A lift-off cover is held by an arm that swings over a tongue fixed to it. The datum is the axis of the turning stem, with distances measured forward along the closed arm.

The stem is 12 across with two flats 9 apart, parallel to the arm. The tongue reaches from 148 to 172, where its upright web stands, is 40 wide, and lies 2 under the arm. At 141 to 143 the arm passes through a notch in a fixed sheet, whose upper edge is 8 above the tongue. The arm turns 16 degrees to open.

A 6 mm spring ball presses down on the arm 24 from the axis and should hold it shut. Somebody may tug at the closed cover with 300 N. Hands turn it daily, and the ball would wear through a coating. Make 80 a year.

Held at the stem alone, the arm would fail: 300 N at about 155 is 46 N m, some 870 MPa in a strip 20 by 4. It doesn't have to bear that. After 2 mm of bending it meets the notch's upper edge, and from there only about 12 overhang. That makes 3.6 N m and 68 MPa there. The 2 mm of bending make about 120 MPa near the stem, so 20 by 4 is enough.

The arm reaches 162. It covers 14 of the tongue and stays 10 short of its web. Opened by 16 degrees, it swings clear of the 40 wide tongue.

Round the stem it widens to 28. The hole there has two flats 9.2 apart, so the stem turns it without a pin. A 4.5 hole at 24 is the ball's seat.

Stainless 304 needs no coating that the ball could wear off. The arm is laser-cut flat, drilled for the ball and tumbled to take off the edges.

CAD program (CadQuery, mm):

```python
"""Latch arm."""

import cadquery as cq

DETENT_HOLE = 4.5
STEM_D = 12
STEM_FLATS = 9
ARM_L = 162
ARM_W = 20
ARM_T = 4
LATCH_DETENT_R = 24  # 0.9 N m keep it shut

stem = (
    cq.Workplane("XY")
    .circle(STEM_D / 2 + 0.1)
    .extrude(ARM_T)
    .intersect(cq.Workplane("XY").box(2 * STEM_D, STEM_FLATS + 0.2, ARM_T, centered=(True, True, False)))
)

arm = (
    cq.Workplane("XY")
    .box(ARM_L, ARM_W, ARM_T, centered=(False, True, False))
    .translate((-ARM_L, 0, 0))
    .edges("|Z")
    .fillet(4)
    .union(cq.Workplane("XY").circle(14).extrude(ARM_T))
    .cut(stem)
    .faces(">Z")
    .workplane(origin=(0, 0, ARM_T))
    .moveTo(-LATCH_DETENT_R, 0)
    .hole(DETENT_HOLE)
)

result = arm
```
